- Rear half of a transport robot's cover. It comes off backwards for service.
- Datum: floor, midway between the wheels; x points to the rear.
- It rests on a plate at 204 mm, with M4 threads at (200, ±229) and (250, ±100).
- A load table passes above at 219 mm. A round lift housing, R193, stands in the middle.
- Below, a steel skirt ends at 64.8 mm; its sides are at y = ±261 and its end is R366. Nothing may reach R375 or y = ±270.
- Wheel arches: R112 about the axle, 85 mm up.
- A tail panel, 422 mm wide and reaching from 55 to 152 mm up, is bonded over an opening.
- Corner lights: 106 x 26 mm, R10, centred 84 mm up, facing 65° off the tail. Seen from above, their axes pass the datum at 123 mm, on the tail's side.
- Two 26 mm bezels at y = ±25, 183 mm up.
- The front half begins 7 mm beyond the datum.
- 400 a year; tooling below €6,000.

A cover more than half a metre wide at 400 a year, with little money for tools, points to vacuum forming. It is one sheet of ABS with a 3 mm wall, trimmed on a router.

The form must release, so the walls lean 3°. Outer edges are round, R20 at the crease and R8 at the top, because the sheet thins at sharp corners. The outline starts level with the skirt, 1.2 mm above it, and the top lies at 207 mm, 12 mm under the table.

The half ends 7 mm behind the axle. Its R229 top opening is open toward the front, so the shell slides back past the lift housing. The arch cut is R114, 2 mm clear of the arch. The tail opening is 408 mm wide, which leaves 7 mm each side to bond the panel. The bezels get 28 mm holes. Spot faces 1.2 mm deep lower the four screw heads to 1 mm proud.

The model, in build123d:

```python
"""Rear shell."""

import math
from functools import cache
from build123d import *

LENGTH = 750
WIDTH = 540
CLEAR = {3: 3.4, 4: 4.5, 5: 5.5, 6: 6.6, 8: 9}
BUMPER_OUT = 9
SHELL_HALF, SHELL_R, SHELL_CORNER = WIDTH / 2 - BUMPER_OUT, LENGTH / 2 - BUMPER_OUT, 50
SHELL_Z, CREASE_Z, DECK_Z, TOP_Z = 66, 156, 173, 207
SHELL_WALL, SHELL_DRAFT, SHOULDER_IN, SEAM = 3, 3, 12, 14
CREASE_R, EDGE_R, DECK_R, BLEND_R, OPENING_R = 20, 8, 10, 6, 229
TIER_IN, TIER_NOSE, TIER_R, TIER_CORNER = 9, 278, 480, 24
DIP_HALF, DIP_DEEP, DIP_R = 40, 9, 20
DECK_SCREWS = [(303, s * 94) for s in (-1, 1)]
FRONT_TOP_SCREWS = [(222, s * 100) for s in (-1, 1)]
REAR_TOP_SCREWS = [(200, -229), (200, 229), (250, -100), (250, 100)]
SPOT_D, SPOT_DEEP = 13, 1.2
SERVICE_HOLES, SERVICE_HOLE_D = [(s * 25, 183) for s in (-1, 1)], 28  # in the tail, for key switch and charging socket
PANEL_HALF = 211
PANEL_Z = 55
PANEL_TOP = 152
PANEL_CORNER = 24
PANEL_LAP = 7
REAR_OPENING_TOP = 149
LIGHT_ANGLE, LIGHT_U, LIGHT_Z, LIGHT_SIZE, LIGHT_CORNER = 65, 123, 84, (106, 26), 10
ARCH_OUT = 112
ARCH_GAP = 2
WHEEL_R = 85
LIDAR = 60
LIDAR_X = 313
LIDAR_CORNER = 8
LIDAR_OPENING = (LIDAR + 3, LIDAR + 3, LIDAR_CORNER + 1.5)
UP = (Align.CENTER, Align.CENTER, Align.MIN)


def tan(angle):
    return math.tan(math.radians(angle))


def polar(r, angle):
    return r * math.cos(math.radians(angle)), r * math.sin(math.radians(angle))


def disc(d, z0, z1, points=((0, 0),), mode=Mode.ADD, on=Plane.XY):
    with Locations(*[on.location * Pos(x, y, min(z0, z1)) for x, y in points]):
        Cylinder(d / 2, abs(z1 - z0), align=UP, mode=mode)


def bore(d, z0, z1, points=((0, 0),), on=Plane.XY):
    disc(d, z0, z1, points, Mode.SUBTRACT, on)


def block(size, at=(0, 0, 0), r=0, mode=Mode.ADD, on=Plane.XY):
    """A box that stands on "at", with upright edges of radius r."""
    with BuildSketch(on.offset(at[2])) as base:
        with Locations(at[:2]):
            RectangleRounded(size[0], size[1], r) if r else Rectangle(size[0], size[1])
    extrude(base.sketch, amount=size[2], mode=mode)


def at_height(part, z):
    return [e for e in part.edges() if abs(e.bounding_box().min.Z - z) < 0.01 and abs(e.bounding_box().max.Z - z) < 0.01]


def half_plan(inset, back):
    """The body's outline seen from above, from x = back to the tail."""
    r, half = SHELL_R - inset, SHELL_HALF - inset
    x = math.sqrt(r * r - half * half)
    with BuildSketch() as plan:
        with BuildLine():
            Polyline((x, half), (back, half), (back, -half), (x, -half))
            ThreePointArc((x, -half), (r, 0), (x, half))
        make_face()
        fillet(plan.vertices().group_by(Axis.X)[-1], SHELL_CORNER - inset)
    return plan.sketch


@cache
def flank(inset, top=CREASE_Z):
    """The drafted lower wall of a shell, as a solid."""
    below = 20
    with BuildPart() as part:
        with BuildSketch(Plane.XY.offset(SHELL_Z - below)):
            add(half_plan(inset - below * tan(SHELL_DRAFT), -80))
        extrude(amount=top - SHELL_Z + below, taper=SHELL_DRAFT)
    return part.part


@cache
def hull(front, t=0):
    """A shell's outer form as a solid, t inside its skin: wall, shoulder, deck and upper tier."""
    lean = (CREASE_Z - SHELL_Z) * tan(SHELL_DRAFT)
    slope = math.degrees(math.atan((SHOULDER_IN - lean) / (DECK_Z - CREASE_Z)))
    crease, deck = CREASE_Z - t * tan((slope + SHELL_DRAFT) / 2), DECK_Z - t
    with BuildPart() as part:
        add(flank(t, crease))
        extrude(part.faces().sort_by(Axis.Z)[-1], amount=deck - crease, taper=slope)
        if front:
            fillet(at_height(part, deck), DECK_R - t)
        fillet(at_height(part, crease), CREASE_R - t)
        if front:
            run = math.sqrt(DIP_DEEP * (4 * DIP_R - DIP_DEEP))
            share, lip = (DIP_R + t) / (2 * DIP_R), deck + 0.1
            with BuildSketch(Plane.YZ.offset(TIER_NOSE - 30)) as dip:
                with BuildLine():
                    floor = Line((0, lip - DIP_DEEP), (DIP_HALF, lip - DIP_DEEP))
                    rise = TangentArc(floor @ 1, (DIP_HALF + run * share, lip - DIP_DEEP * (1 - share)), tangent=(1, 0))
                    brow = TangentArc(rise @ 1, (DIP_HALF + run, lip), tangent=rise % 1)
                    Polyline(brow @ 1, (DIP_HALF + run, TOP_Z), (0, TOP_Z), floor @ 0)
                make_face()
                mirror(about=Plane.YZ)
            extrude(amount=150, dir=(1, 0, 0), mode=Mode.SUBTRACT)
            fillet([e for e in part.edges(Select.NEW) if e.bounding_box().min.X > LIDAR_X], BLEND_R - t)
        with BuildSketch(Plane.XY.offset(CREASE_Z - 4)) as tier:
            add(half_plan(TIER_IN + t, -60))
            if front:
                with Locations((TIER_NOSE - TIER_R, 0)):
                    Circle(TIER_R - t, mode=Mode.INTERSECT)
                fillet([v for v in tier.vertices() if v.X > 0 and abs(v.Y) > 1], TIER_CORNER - t)
        extrude(amount=TOP_Z - t - CREASE_Z + 4, taper=SHELL_DRAFT)
        if front:
            walls = [f for f in part.faces() if f.bounding_box().min.Z < DECK_Z < f.center().Z and f.center().X > 0]
            fillet([e for f in walls for e in f.edges() if e.center().Z < DECK_Z + 1], BLEND_R + t)
        fillet(at_height(part, TOP_Z - t), EDGE_R - t)
    return part.part


def light_plane(s):
    """Faces out of the corner on side s; its origin lies behind the middle of the light."""
    out = Vector(*polar(1, s * LIGHT_ANGLE))
    along = Vector(0, 0, 1).cross(out)
    return Plane(along * -s * LIGHT_U + (0, 0, LIGHT_Z), along, out)


def doorway(half, top, corner, bottom):
    with BuildSketch() as outline:
        with Locations((0, (top + bottom) / 2)):
            Rectangle(2 * half, top - bottom)
        fillet(outline.vertices().group_by(Axis.Y)[-1], corner)
    return outline.sketch


def panel_opening(front):
    return PANEL_HALF - PANEL_LAP, PANEL_TOP - PANEL_LAP if front else REAR_OPENING_TOP, PANEL_CORNER - 2 * PANEL_LAP


def wheel_opening():
    with BuildSketch() as outline:
        SlotCenterToCenter(2 * WHEEL_R, 2 * (ARCH_OUT + ARCH_GAP), rotation=90)
    return outline.sketch


def shell_screws(front):
    return [(FRONT_TOP_SCREWS, TOP_Z), (DECK_SCREWS, DECK_Z)] if front else [(REAR_TOP_SCREWS, TOP_Z)]


front = False

with BuildPart() as part:
    add(hull(front))
    add(hull(front, SHELL_WALL), mode=Mode.SUBTRACT)
    split(bisect_by=Plane.YZ.offset(SEAM / 2))
    split(bisect_by=Plane.XY.offset(SHELL_Z))
    bore(2 * OPENING_R, DECK_Z + 10, TOP_Z + 1)
    extrude(Plane.XZ * wheel_opening(), amount=WIDTH / 2, both=True, mode=Mode.SUBTRACT)
    extrude(Plane.YZ.offset(TIER_NOSE) * doorway(*panel_opening(front), PANEL_Z), amount=100, mode=Mode.SUBTRACT)
    for s in (-1, 1):
        block((*LIGHT_SIZE, 50), (0, 0, 300), LIGHT_CORNER, Mode.SUBTRACT, light_plane(s))
    for points, z in shell_screws(front):
        bore(CLEAR[4], z - SHELL_WALL - 1, z, points)
        bore(SPOT_D, z - SPOT_DEEP, z + 1, points)
    if front:
        block((*LIDAR_OPENING[:2], 20), (LIDAR_X, 0, CREASE_Z), LIDAR_OPENING[2], Mode.SUBTRACT)
    else:
        bore(SERVICE_HOLE_D, TIER_NOSE, LENGTH / 2, SERVICE_HOLES, Plane.YZ)

result = part.part
```
